The front of a furnace cabinet has two openings, each 405 mm high. One holds a fixed gas panel, the other a locked door. This part stands behind an upright edge of an opening: at both sides of the panel, and at the door's lock side.

- The front wall is 1.5 mm thick. Depths are from its outer face, widths from the opening's edge.
- Panel and door are 18 mm deep and must end flush with the wall. Their sides start 2 mm inside the edge.
- The panel has M4 studs 13 mm inside the edge, 320 mm apart and centred on the opening's height.
- The door's lock turns a cam behind this part. The cam's front is 20.1 mm deep, and its tip comes to 6 mm from the edge.
- Outside the opening, the nearest partition is 28.5 mm from the edge.
- One design for all three places: 180 a year.

One strip has to be seat, stop and catch, 18 mm behind the front. A Z-section does all three: a foot on the wall's inside, a web, and a lap that reaches into the opening. I laser-cut it from 1.5 mm DC01, fold it twice, weld it in and powder-coat it with the cabinet.

The step puts the lap's front face 18 mm deep, so the panel's and door's rear edges rest on it while their faces lie flush.

Sheet thickness matters at the lock. The lap's back lies 19.5 mm deep, which leaves the cam 0.6 mm. In 2 mm sheet only 0.1 mm would remain, about one coat of paint.

The lap reaches 20 mm into the opening. This gives the cam 14 mm to catch and leaves room for two 4.5 mm stud holes, 13 mm from the edge. The foot ends 22 mm outside it, clear of the partition. At the door the holes stay empty, which costs less than a second version.

The model, in OpenSCAD:

```openscad
// Jamb. A Z strip behind an opening's edge: seat of the gas panel, and stop and catch of the door.
// x runs from the opening's edge into the opening, and z from the middle of its height.
// y runs back from the wall's inside, so depths from the outer face are 1.5 more.

$fn = 96;
eps = 0.01;

SHEET = 1.5;  // painted steel
SIDES = [-1, 1];
CLEAR_4 = 4.5;  // clearance hole
PANEL_DEPTH = 18;  // leaves the lock's cam 0.6 behind the jamb
JAMB_FOOT = 22;
JAMB_BACK = 5;
JAMB_LAP = 20;
JAMB_H = 380;
JAMB_HOLE = 13;
JAMB_PITCH = 320;

step = PANEL_DEPTH - SHEET;
inner = SHEET;  // inside radius of the bends
outer = inner + SHEET;

// Points of a quarter arc that starts at angle a and turns by 90 * way.
function arc(centre, r, a, way) =
    [for (i = [0 : $fn / 4])
        let (angle = a + way * i * 360 / $fn)
        centre + r * [cos(angle), sin(angle)]];

// Section of bent sheet: foot, web and lap.
module section() {
    low = [-JAMB_BACK - outer, outer];
    high = [-JAMB_BACK + inner, step - inner];
    polygon(concat(
        [[-JAMB_FOOT, 0]],
        arc(low, outer, -90, 1),
        arc(high, inner, 180, -1),
        [[JAMB_LAP, step], [JAMB_LAP, step + SHEET]],
        arc(high, outer, 90, 1),
        arc(low, inner, 0, -1),
        [[-JAMB_FOOT, SHEET]]
    ));
}

module jamb() {
    difference() {
        linear_extrude(height = JAMB_H, center = true)
            section();
        for (s = SIDES)
            translate([JAMB_HOLE, step - eps, s * JAMB_PITCH / 2])
                rotate([-90, 0, 0])
                    cylinder(h = SHEET + 2 * eps, d = CLEAR_4);
    }
}

jamb();
```
